This is the back of a DIN-rail energy meter; it carries the terminals and grips the rail. Datum: rail centre, meter's back face (x across, y along the wires, z forward).

- Rail 35 wide, flanges 1 thick, front face at z 5. Hold its +y edge firmly.
- At -y a latch slides along y: 14.8 wide, z 0 to 4.8, with wings to x ±9 above z 3. Stop the wings at y -19.4. Its 3.4 mm spring (axis z 3.1) pushes on the base at y -39.
- Eight clamp cages, 11.5 × 9, at x ±8.5 and ±25.5, y ±37, move between z 6.45 and 30.4 without turning. Wires enter from the ends.
- Copper links, 7 wide, rest at z 16.1.
- Rings, 22 diameter × 12 long, at (-22.5, -7), (-5.5, 7), (11.5, -7), z 18.5.
- Board underside z 33.7; 2.2 mm screws at (±17, -26), (0, ±26).
- Housing inside 68.6 × 86.6, with catch windows at y ±26 from z 4.7.
- 135 N outward on a cage; V0; 30,000 a year.

The base must stay stiff beside hot clamps, so it is moulded in PBT-GF30 V0. At 68.3 × 86.3 mm it clears the housing's drafted walls by about 0.1 mm a side.

Each cage runs in a well 11.9 × 9.4 mm, which stops it turning. The walls between wells are reduced to ribs, because solid ones would be 5 mm thick and sink. A slot 8.6 mm wide admits the wire; the lips beside it, 1.0 to 1.45 mm thick, take the 135 N pull. They are the weak spot, to be pull-tested.

Three hooks, 10 mm wide, reach 2.0 mm behind the rail's flange, and their slope wedges it on the seat. A window over each hook lets the mould form it without a slide. The latch's undercut grooves need the one slide; their closed ends stop the wings, and a fin seats the spring.

Ribbed cradles hold the rings. The screw posts are cored from behind, and four barbs snap into the housing's windows.

The model, in FreeCAD:

```python
"""Base."""

import FreeCAD as App
import Part
from FreeCAD import Vector
from math import copysign, radians, tan

WIDTH = 72
LENGTH = 90
WALL, THIN, DRAFT, PLAY = 1.7, 1.4, 0.5, 0.2
SEAM = 0.3
POLE_PITCH = 17
POLES = [(i - 1.5) * POLE_PITCH for i in range(4)]  # L1, L2, L3, N
SIDES = (-1, 1)
THROAT = (8.6, 8.3, 1)
POCKET_Z = 34.4
CEILING_Z = POCKET_Z - 1.3
SCREW_Y = 37
RAIL_W, CHANNEL, SEAT_Z, FLANGE_T = 35, 35.4, 5, 1
HOOK_X, HOOK_W, HOOK_REACH, HOOK_SLOPE = (-26, 0, 26), 10, 2.2, 0.4
RELIEF_Z = 2
BASE_W, BASE_L, FLOOR_Z = WIDTH - 2 * WALL - SEAM, LENGTH - 2 * WALL - SEAM, 7
BARB_Y = 26
BARB_W = 6
BARB = 0.75
POST_D, POST_Y, POST_CORE, PILOT_D, PILOT_L = 5, 26, 19, 1.8, 7.5
BOARD_POSTS, CASE_POSTS = [(i * POLE_PITCH, -POST_Y) for i in SIDES], [(0, j * POST_Y) for j in SIDES]
POSTS = BOARD_POSTS + CASE_POSTS
RIB_PITCH, CRADLE_PITCH, CRADLE_W = 4, 8, 13
SCAR = 0.5
LATCH_W = 14.8
LATCH_H = 4.8
WING = 1.6
WING_Z = 3
GUIDE_W = 23
WING_END = CHANNEL / 2 + WALL
SPRING_D = 3.4
SPRING_Y = 39
SPRING_Z = 3.1
FIN = (1.4, 3)
LINK_W = 7
LINK_Z = 16.1
JOG = 3
CAGE_T = 1.5
CAGE_HALF = 4.25
CAGE_L = 9
WELL_W, WELL_L, WELL_Z = 2 * (CAGE_HALF + CAGE_T + PLAY), CAGE_L + 2 * PLAY, 6.45
WELL_Y = SCREW_Y - WELL_L / 2
CT_D = 22
CT_L = 12
CT_Z = 18.5
CTS = [(x + JOG, y) for x, y in zip(POLES, (-7, 7, -7))]
BOARD_T = 1.6
METER_Z = 35.3


def drafted(z, points, width, length, height, draft=DRAFT):
    """Rectangular blocks centred on the points of a plane at z, narrowing by the draft over their height."""
    inset = 2 * abs(height) * tan(radians(draft))
    bottom = (width / 2, length / 2)
    top = ((width - inset) / 2, (length - inset) / 2)
    if height < 0:
        bottom, top = top, bottom
    (x1, y1), (x2, y2) = bottom, top
    # a wedge tapers along y, so it is stood upright
    block = Part.makeWedge(-x1, 0, -y1, -y2, -x2, x1, abs(height), y1, y2, x2)
    block.rotate(Vector(0, 0, 0), Vector(1, 0, 0), 90)
    return [block.translated(Vector(x, y, min(z, z + height))) for x, y in points]


def hook_profile():
    """The fixed hook, whose slope wedges the rail's flange against the seat."""
    root, tip = CHANNEL / 2, CHANNEL / 2 - HOOK_REACH
    slope = [(y, SEAT_Z - FLANGE_T + HOOK_SLOPE * (y - RAIL_W / 2)) for y in (root, tip)]
    points = [(tip, 1), (tip + 0.5, 0), (root, 0), *slope, (tip, 1)]
    return Part.Face(Part.makePolygon([Vector(0, y, z) for y, z in points]))


def latch_grooves(length):
    """The room for the latch's wings, drafted toward the end wall. The latch is guided by its flanks; the wings' edges, one with the gate's scar, run free."""
    grooves = drafted(
        0,
        [(i * (LATCH_W + WING + SCAR) / 2, (WING_Z + LATCH_H) / 2) for i in SIDES],
        WING + SCAR + 2 * PLAY,
        LATCH_H - WING_Z + 2 * PLAY,
        length,
        -DRAFT,
    )
    for groove in grooves:
        groove.rotate(Vector(0, 0, 0), Vector(1, 0, 0), 90)
        groove.translate(Vector(0, -WING_END, 0))
    return grooves


well_l, latch_l = BASE_L / 2 - WELL_Y, BASE_L / 2 - CHANNEL / 2
wells = [(x, -SCREW_Y) for x in POLES]

# one half of the floor
base = Part.makeBox(BASE_W, BASE_L / 2, FLOOR_Z - SEAT_Z, Vector(-BASE_W / 2, -BASE_L / 2, SEAT_Z))

# wells, with ribs that guide the cages
well_h = CEILING_Z - FLOOR_Z
ribs = [(x + (POLE_PITCH + i * RIB_PITCH) / 2, -SCREW_Y) for x in POLES[:3] for i in SIDES]
base = base.fuse(drafted(FLOOR_Z, [(0, (well_l + WALL - BASE_L) / 2)], BASE_W, well_l + WALL, well_h))
base = base.cut(drafted(FLOOR_Z, wells, WELL_W, WELL_L, well_h, -DRAFT))
base = base.cut(drafted(FLOOR_Z, ribs, 2, CAGE_L - 3.6, well_h, -DRAFT))

# an open cage lies flush with the entry's sill
base = base.cut(
    [
        Part.makeBox(WELL_W, WELL_L, FLOOR_Z - WELL_Z, Vector(x - WELL_W / 2, y - WELL_L / 2, WELL_Z))
        for x, y in wells
    ]
)

# slots for the wires
base = base.cut(
    drafted(
        WELL_Z + CAGE_T,
        [(x, -BASE_L / 2) for x in POLES],
        THROAT[0],
        2 * WALL + 1,
        CEILING_Z,
        -DRAFT,
    )
)

# slots for the links
base = base.cut(
    drafted(
        LINK_Z,
        [(x, -WELL_Y + WALL / 2) for x in POLES],
        LINK_W + PLAY,
        2 * WALL,
        CEILING_Z - LINK_Z,
        -DRAFT,
    )
)

# barbs that snap into the housing
for i in SIDES:
    points = [
        (i * BASE_W / 2, SEAT_Z),
        (i * (BASE_W / 2 + BARB), SEAT_Z),
        (i * (BASE_W / 2 + BARB), SEAT_Z + 0.5),
        (i * BASE_W / 2, FLOOR_Z),
        (i * BASE_W / 2, SEAT_Z),
    ]
    profile = Part.Face(Part.makePolygon([Vector(x, -BARB_Y - BARB_W / 2, z) for x, z in points]))
    base = base.fuse(profile.extrude(Vector(0, BARB_W, 0)))

# edge of the rail channel
base = base.fuse(drafted(SEAT_Z, [(0, -(CHANNEL + WALL) / 2)], BASE_W, WALL, -SEAT_Z))

# skirt, which lengthens the seam under the cages
base = base.fuse(drafted(SEAT_Z, [(0, (THIN - BASE_L) / 2)], BASE_W, THIN, RELIEF_Z - SEAT_Z))

base = base.fuse(base.mirror(Vector(0, 0, 0), Vector(0, 1, 0))).removeSplitter()

# posts for the meter board and the case screws, tied to the wells
post_r, post_h = POST_D / 2 + 0.25, METER_Z - BOARD_T - FLOOR_Z
base = base.fuse(
    [
        Part.makeCone(post_r, post_r - post_h * tan(radians(DRAFT)), post_h, Vector(x, y, FLOOR_Z))
        for x, y in POSTS
    ]
)
base = base.fuse(
    drafted(FLOOR_Z, [(x, y + copysign(3.6, y)) for x, y in POSTS], WALL, 3.4, CEILING_Z - FLOOR_Z)
)
base = base.cut(
    [Part.makeCylinder(PILOT_D / 2, PILOT_L, Vector(x, y, METER_Z - BOARD_T - PILOT_L)) for x, y in POSTS]
)
base = base.cut([Part.makeCone(1.5, 1.2, POST_CORE, Vector(x, y, SEAT_Z)) for x, y in POSTS])

# rail hooks, each under a window
hook = (
    hook_profile()
    .extrude(Vector(HOOK_W, 0, 0))
    .fuse(Part.makeBox(HOOK_W, 0.5, SEAT_Z - FLANGE_T, Vector(0, CHANNEL / 2, 0)))
)
for x in HOOK_X:
    window = Part.makeBox(
        HOOK_W, HOOK_REACH, FLOOR_Z, Vector(x - HOOK_W / 2, CHANNEL / 2 - HOOK_REACH, SEAT_Z)
    )
    base = base.fuse(hook.translated(Vector(x - HOOK_W / 2, 0, 0))).cut(window)

# latch guides
base = base.fuse(drafted(SEAT_Z, [(0, (latch_l - 1 - BASE_L) / 2)], GUIDE_W, latch_l - 1, 1.2 - SEAT_Z))
base = base.cut(
    drafted(SEAT_Z, [(0, (latch_l - BASE_L) / 2)], LATCH_W + 2 * PLAY, latch_l + 2, -SEAT_Z, -DRAFT)
)
base = base.cut(latch_grooves(latch_l))

# fin that seats the latch's spring
base = base.fuse(
    drafted(SEAT_Z, [(0, -SPRING_Y - FIN[1] / 2)], *FIN, SPRING_Z - SPRING_D / 2 + 0.1 - SEAT_Z)
)

# cradles for the current transformers
cradles = [(x, y + j * CRADLE_PITCH / 2) for x, y in CTS for j in SIDES]
base = base.fuse(drafted(FLOOR_Z, cradles, CRADLE_W, THIN, 5))
for x, y in CTS:
    base = base.cut(
        Part.makeCylinder(CT_D / 2 + 0.05, CT_L, Vector(x, y - CT_L / 2, CT_Z), Vector(0, 1, 0))
    )

result = base.removeSplitter()
Part.show(result)
```
